The output shaft of a waterproof micro servo takes 0.59 N m at stall from an 11-tooth pinion of module 0.3, shift +0.45, 7.05 mm away, and passes it to an arm; 30,000 a year. Heights count from the lower bearing's underside. That bearing is 3 x 7 x 2 mm; the upper, 6 x 10 x 2.5, starts at 9.95 with an O-ring above. The pinion's teeth lie at 6.8 to 9.75, in a room 11.35 mm across. Two other wheels, on the pinion's axis, pass 2.2 mm from the shaft's axis below 6.8. The arm needs a 25-tooth spline, 5.9 mm across, from 14.45 to 18.85, and an M3 centre thread; this end gets wet. A potentiometer's 1.5 mm flatted shaft enters from below to 5.2. Fixed steel stops at 2.2 to 3.8, reaching from 3.1 to 4.2 mm off the axis, must halt it 95 degrees either way from mid travel, where the potentiometer's flat faces away from the pinion.

One piece carries wheel, spline and stop lug, so no joint has to pass the torque. Stainless 420 resists water and hardens to 50 HRC for the teeth. The blank is metal injection moulded, spline included; then the wheel is hobbed, the end tapped, and both journals ground in one set-up after hardening.

The centre distance gives 36 teeth, topped to 11.1 mm to clear the room, with 2.8 mm of face for the 109 N tooth load. Below the wheel a 4.1 mm neck slips past the two other wheels. The lug, 1.8 mm wide, reaches 4.0 mm from the axis and runs up into the wheel, which supports it. At mid travel it points away from the pinion, as the flat does, so it never meets the two other wheels.

The wheel is hollowed to a 0.8 mm web and the shaft is cored, for even walls and less mass. A floor of 0.85 mm stays between the core and the potentiometer's socket, so water in the thread cannot get in. The socket's flat admits that shaft one way only.

The part in CadQuery (millimetres):

```python
"""Output shaft. Here z counts from the servo's bottom face: the lower bearing's underside, the brief's zero, is at z = 17.25."""

import math
import cadquery as cq

DRAFT = 0.5
SLOPE = math.tan(math.radians(DRAFT))
LEAD_IN = 0.2
THINNING = 0.04
CUT_THINNING = 0.06
SHIFT = 0.45


class Gear:
    def __init__(self, module, teeth, shift, tip, thinning=THINNING, angle=20):
        self.module, self.teeth, self.shift = module, teeth, shift
        self.tip, self.thinning, self.angle = tip, thinning, angle


def root_d(gear):
    return gear.module * (gear.teeth - 2.5 + 2 * gear.shift)


OUTPUT = Gear(0.3, 36, -SHIFT, 11.1, CUT_THINNING)  # topped
GEAR_GAP = 0.15
GEAR_ROOM = 0.2
BREAK = 0.1
DECK = 19.35
BELL_TOP = 22.5
WHEEL_3_Z = BELL_TOP + GEAR_GAP
WHEEL_3_T = 1.4
STACK_TOP = 27.0
SPLINE = Gear(0.22, 25, 0.6, 5.9, angle=30)  # 25-tooth servo spline, 5.9 across
SPLINE_LOW, SHAFT_TOP, SHAFT_END_D, SHAFT_CHAMFER = 31.7, 36.1, 5.0, 0.7
THREAD_D, THREAD_DEPTH, TAP_DRILL, TAP_DRILL_DEPTH = 3.0, 5.5, 2.5, 6.8  # M3 for the arm's centre screw
UPPER_BORE, LOWER_BORE, LOWER_WIDTH = 6.0, 3.0, 2.0  # MR106 and 618/3
UPPER_Z = 27.2
LOWER_Z = 17.25
LOWER_TOP = LOWER_Z + LOWER_WIDTH
OUTPUT_LOW = WHEEL_3_Z + WHEEL_3_T + GEAR_GAP
NECK_D, COLLAR_D = 4.1, 6.8  # the neck passes the first and the third wheel
RIM_BORE, WEB_T, CORED_D, CORED_FLOOR = 7.9, 0.8, 2.2, 23.6  # wheel and shaft are cored, for even walls and less mass
STOP_W, STOP_TIP, STOP_ROOT_R = 1.8, 4.0, 0.5
KEY_D, KEY_FLAT, KEY_RAMP, KEY_TOP = 1.52, 0.4, (20.9, 21.4), 22.75  # a round pilot, then a ramp up to the flat


def level(z):
    return cq.Workplane("XY", origin=(0, 0, z))


def polar(radius, degrees):
    return (radius * math.cos(math.radians(degrees)), radius * math.sin(math.radians(degrees)))


def flank(gear, tip_d):
    """Radius and half angle of a tooth at its root, and at the foot, middle and tip of its involute."""
    pitch, angle = gear.module * gear.teeth / 2, math.radians(gear.angle)
    base, root = pitch * math.cos(angle), root_d(gear) / 2
    half = (math.pi / 2 + 2 * gear.shift * math.tan(angle) - gear.thinning) / gear.teeth + math.tan(angle) - angle
    foot = max(base, root)
    radii = (foot, (foot + tip_d / 2) / 2, tip_d / 2)
    curve = [(r, math.degrees(half - math.tan(math.acos(base / r)) + math.acos(base / r))) for r in radii]
    return [(root, curve[0][1]), *curve]


def toothed(outline, gear, tip_d):
    """An involute gear's outline, with a tooth on +x."""
    root, foot, middle, tip = flank(gear, tip_d)
    step = 360 / gear.teeth
    outline = outline.moveTo(*polar(root[0], -root[1]))
    for centre in (k * step for k in range(gear.teeth)):
        rising, falling = (
            [polar(r, centre + side * half) for r, half in (root, foot, middle, tip)] for side in (-1, 1)
        )
        if foot[0] > root[0]:
            outline = outline.lineTo(*rising[1])
        outline = (
            outline.threePointArc(rising[2], rising[3])
            .threePointArc(polar(tip[0], centre), falling[3])
            .threePointArc(falling[2], falling[1])
        )
        if foot[0] > root[0]:
            outline = outline.lineTo(*falling[0])
        outline = outline.threePointArc(polar(root[0], centre + step / 2), polar(root[0], centre + step - root[1]))
    return outline.close()


def tooth_gaps(gear, z):
    return toothed(level(z).circle(gear.tip / 2 + 0.5), gear, gear.tip + 0.01)


def turned(profile):
    """A half section revolved about the upright axis, from (diameter, z) points."""
    return cq.Workplane("XZ").polyline([(d / 2, z) for d, z in profile]).close().revolve(360, (0, 0, 0), (0, 1, 0))


def cored(z):
    """A point on the blind, drafted hole that is moulded down the output shaft"""
    return (CORED_D + 2 * SLOPE * (z - UPPER_Z), z)


def output_blank():
    """The output shaft before its wheel is hobbed."""
    neck = (  # with the stop lug
        cq.Sketch()
        .circle(STOP_TIP)
        .push([(STOP_TIP / 2, 0)])
        .rect(STOP_TIP, STOP_W, mode="i")
        .reset()
        .circle(NECK_D / 2)
        .clean()
        .vertices("<X")
        .fillet(STOP_ROOT_R)
        .reset()
    )
    shaft = level(OUTPUT_LOW).placeSketch(neck).extrude(LOWER_TOP - OUTPUT_LOW, taper=DRAFT)
    lug_low = DECK + GEAR_ROOM
    shaft = shaft.cut(turned([(NECK_D + 0.2, LOWER_TOP), (OUTPUT.tip, LOWER_TOP), (OUTPUT.tip, lug_low), (NECK_D + 0.2, lug_low)]))
    shaft = shaft.union(turned([(0, LOWER_Z), (LOWER_BORE - 2 * BREAK, LOWER_Z), (LOWER_BORE, LOWER_Z + LEAD_IN), (LOWER_BORE, LOWER_TOP), (0, LOWER_TOP)]))
    shaft = shaft.union(turned([
        (0, OUTPUT_LOW), (OUTPUT.tip, OUTPUT_LOW), (OUTPUT.tip, STACK_TOP), (COLLAR_D, STACK_TOP), (COLLAR_D, UPPER_Z), (UPPER_BORE, UPPER_Z),
        (UPPER_BORE, SPLINE_LOW - LEAD_IN), (SPLINE.tip, SPLINE_LOW), (SPLINE.tip, SHAFT_TOP - SHAFT_CHAMFER), (SHAFT_END_D, SHAFT_TOP), (0, SHAFT_TOP)]))
    rim_depth = STACK_TOP - WEB_T - OUTPUT_LOW
    shaft = shaft.cut(
        level(OUTPUT_LOW).circle(RIM_BORE / 2).extrude(rim_depth)
        .cut(level(OUTPUT_LOW).placeSketch(neck).extrude(rim_depth))
    )
    shaft = shaft.cut(turned([
        (0, SHAFT_TOP), (THREAD_D + 2 * LEAD_IN, SHAFT_TOP), (THREAD_D, SHAFT_TOP - LEAD_IN), (THREAD_D, SHAFT_TOP - THREAD_DEPTH),
        (TAP_DRILL, SHAFT_TOP - THREAD_DEPTH), (TAP_DRILL, SHAFT_TOP - TAP_DRILL_DEPTH), cored(SHAFT_TOP - TAP_DRILL_DEPTH - BREAK),
        cored(CORED_FLOOR), (0, CORED_FLOOR)]))
    shaft = shaft.cut(tooth_gaps(SPLINE, SPLINE_LOW).extrude(SHAFT_TOP - SPLINE_LOW))
    return shaft.cut(pot_socket())


def pot_socket():
    """Takes the potentiometer's shaft one way only"""
    socket = turned([(0, LOWER_Z), (KEY_D + 2 * BREAK, LOWER_Z), (KEY_D, LOWER_Z + LEAD_IN), (KEY_D, KEY_TOP), (0, KEY_TOP)])
    key = (
        cq.Workplane("XZ")
        .polyline([(KEY_D / 2 + BREAK, KEY_RAMP[0] - BREAK), (KEY_D / 2 + BREAK, KEY_TOP), (KEY_FLAT, KEY_TOP), (KEY_FLAT, KEY_RAMP[1])])
        .close()
        .extrude(KEY_D, both=True)
    )
    return socket.cut(key)


result = output_blank().cut(tooth_gaps(OUTPUT, OUTPUT_LOW).extrude(STACK_TOP - OUTPUT_LOW))
```
